Beside the mast of a mobile robot, a rib ties the mast socket's side plate to the floor plate and holds the thin side cover. Two per robot, 600 a year.

Datum: robot centre line, x outward, z from the floor.

- Floor plate: top face at z = 35.
- Socket side plate: outer face at x = 394.5. A tote jammed at full height can push it outward with up to 1.0 kN m about the floor plate.
- Side cover: its deck rests at z = 242 and its wall at x = 498.5, with an inside bend radius of 3.
- Cover screws, M5: two through the wall at z = 60 and 205, one through the deck at x = 460. They are undone for service from outside, with no access behind.

One flat plate can do both jobs, so the rib is laser-cut from 9.53 mm S355, then drilled, tapped and welded in. It fills the space from socket to cover, 104 mm wide and 207 high.

The thickness comes from the screws. Nobody can reach a nut behind the cover, so the M5 threads go straight into the plate's edges, 16 mm deep, with 2.3 mm of steel left on each side. Thin sheet would need bent tabs and inserts.

Strength follows without more work. If the rib alone took the whole 1.0 kN m at its foot, the stress would be 1,000,000 / (9.53 x 104² / 6) = 58 MPa. The outer top corner has a radius of 5, which keeps it out of the cover's bend.

The model, in CadQuery:

```python
"""Side rib, drawn lying flat: x runs outward from the robot's centre line, y is the brief's z (height from the floor), and the thickness runs along z."""

import cadquery as cq

SKIN = 1.52
PLATE = 9.53
HALF_WIDTH = 500
FLOOR = 35
DECK = 242
SIDE_SCREWS_Z, RIB_DECK_X = (60, 205), 460
COLUMN_OUT = 385


def rib_threads():
    side = (
        cq.Workplane("YZ", origin=(HALF_WIDTH - SKIN, 0, 0))
        .pushPoints([(z, PLATE / 2) for z in SIDE_SCREWS_Z])
        .circle(5 / 2)
        .extrude(-16)
    )
    deck = (
        cq.Workplane("XZ", origin=(0, DECK, 0))
        .center(RIB_DECK_X, PLATE / 2)
        .circle(5 / 2)
        .extrude(16)
    )
    return side.add(deck)


rib = (
    cq.Workplane("XY", origin=(COLUMN_OUT + PLATE, FLOOR, 0))
    .box(HALF_WIDTH - SKIN - COLUMN_OUT - PLATE, DECK - FLOOR, PLATE, centered=False)
    .edges("|Z and >X and >Y")
    .fillet(5)
)
for thread in rib_threads().vals():
    rib = rib.cut(cq.Workplane(obj=thread))

result = rib
```
